We need the conductor that joins both tune capacitors of a plasma RF match network to its output. It carries 22 A at 3.2 MHz plus 32 A at 40.68 MHz, at up to 4.1 kV peak. Keep 1 mm of air per kV to ground.

The datum is the plane of the capacitors' drive flanges, on the case's centre line; x runs across, y to the rear.
- Capacitors hang below: 1.3 kg at x = -38, 0.75 kg at x = 50, both at y = 0. Each has four M4 threads on a 40 mm circle and a 6 mm shaft turning upward.
- Four 16 mm ceramic posts with M4 threads bear the load from above, at y = ±54 on each capacitor's axis.
- The output post, 20 mm across and bolted with M6, starts at x = 0, y = 108, 188 mm down.
- Below it a ceramic post, M4, ending at y = 106, steadies the conductor 254 mm down.
- Grounded walls stand at x = ±88.

Make 400 a year.

One piece of 2 mm copper does the whole job, so the current crosses joints only at the capacitors and the output post. It is laser cut, bent once, tumbled and silvered.

The plate is 132 x 124 mm. It ends 22 mm outside each capacitor axis, which leaves 88 - 72 = 16 mm to the nearer wall, against the 4.1 mm needed. Lengthwise it just covers the 16 mm posts. The capacitors weigh 20 N on a 108 mm span; with 80 mm of copper left beside the shaft holes that gives 20 x 108 / 4 / (80 x 2² / 6) = 10 MPa.

A 50 mm wide tail runs to the rear and turns down past the output post to the steadying post, ending 10 mm below its axis. A narrower tail would add inductance at 40.68 MHz. The plate's corners and the tail's end have 12 mm radii, since sharp corners start corona. The shafts pass through 26 mm holes.

The model, in OpenSCAD:

```openscad
// Output strap, drawn in the case's coordinates: the brief's datum plane is z = TUNE_Z, and its y = 0 is y = TUNE_Y here.

$fn = 96;
eps = 0.1;

SIDES = [-1, 1];  // the low-frequency (LF) branch lies left, the high-frequency (HF) one right
CLEAR_4 = 4.5;
CLEAR_6 = 6.6;
T = 2;  // all sheet is bent to an inner radius of its thickness
DECK_Z = 325;
BRACKET_Y = 344;
BRACKET_Z = [20, 58];
CAP_X = 44;
TUNE_X = 6;  // the tune pair stands off centre, to give the larger one its air gap
TUNE_Y = 270;
CAP_CIRCLE = 40;
SHAFT_HOLE = 26;
POST_L = 30;
TUNE_Z = DECK_Z - POST_L - T;
OUTPUT_Z = 105;
OUTPUT_Y = BRACKET_Y + POST_L + 2 * T;
OUTPUT_PLATE = [132, 124];
OUTPUT_TAIL = 50;
POST_SPREAD = 54;
CORNER = 12;

x = OUTPUT_TAIL / 2;
z = TUNE_Z + T;
post_z = (BRACKET_Z[0] + BRACKET_Z[1]) / 2;
foot_z = post_z - 10;

// The region under the bent sheet, seen from the side; inset by T it is the sheet's inner face.
module under_bend(inset, over) {
    hull() {
        translate([OUTPUT_Y - 2 * T, z - 2 * T]) circle(r = 2 * T - inset);
        polygon([
            [TUNE_Y - over, foot_z - over],
            [OUTPUT_Y - inset, foot_z - over],
            [TUNE_Y - over, z - inset]
        ]);
    }
}

// The tail and its flange, bent down to the steadying post.
module tail() {
    intersection() {
        translate([-x - eps, 0, 0])
            rotate([90, 0, 90])
                linear_extrude(OUTPUT_TAIL + 2 * eps)
                    difference() {
                        under_bend(0, eps);
                        under_bend(T, 2 * eps);
                    }
        // front outline, with a rounded foot
        translate([0, OUTPUT_Y + 1, 0])
            rotate([90, 0, 0])
                linear_extrude(OUTPUT_Y - TUNE_Y + 1)
                    hull() {
                        for (s = SIDES)
                            translate([s * (x - CORNER), foot_z + CORNER]) circle(r = CORNER);
                        translate([-x, z]) square([OUTPUT_TAIL, 1]);
                    }
    }
}

module plate() {
    translate([TUNE_X, TUNE_Y, TUNE_Z])
        linear_extrude(T)
            offset(r = CORNER)  // round against corona
                square([OUTPUT_PLATE[0] - 2 * CORNER, OUTPUT_PLATE[1] - 2 * CORNER], center = true);
}

// A hole through the plate.
module pierce_plate(at, d) {
    translate([at[0], at[1], TUNE_Z - eps])
        cylinder(h = T + 2 * eps, d = d);
}

// A hole through the flange.
module pierce_flange(height, d) {
    translate([0, OUTPUT_Y + eps, height])
        rotate([90, 0, 0])
            cylinder(h = T + 2 * eps, d = d);
}

difference() {
    union() {
        plate();
        tail();
    }

    for (side = SIDES) {
        axis = [TUNE_X + side * CAP_X, TUNE_Y];
        pitch = CAP_CIRCLE / sqrt(2);

        for (a = SIDES, b = SIDES)
            pierce_plate(axis + [a, b] * pitch / 2, CLEAR_4);
        for (s = SIDES)
            pierce_plate(axis + [0, s * POST_SPREAD], CLEAR_4);
        pierce_plate(axis, SHAFT_HOLE);
    }

    pierce_flange(post_z, CLEAR_4);
    pierce_flange(OUTPUT_Z, CLEAR_6);
}
```
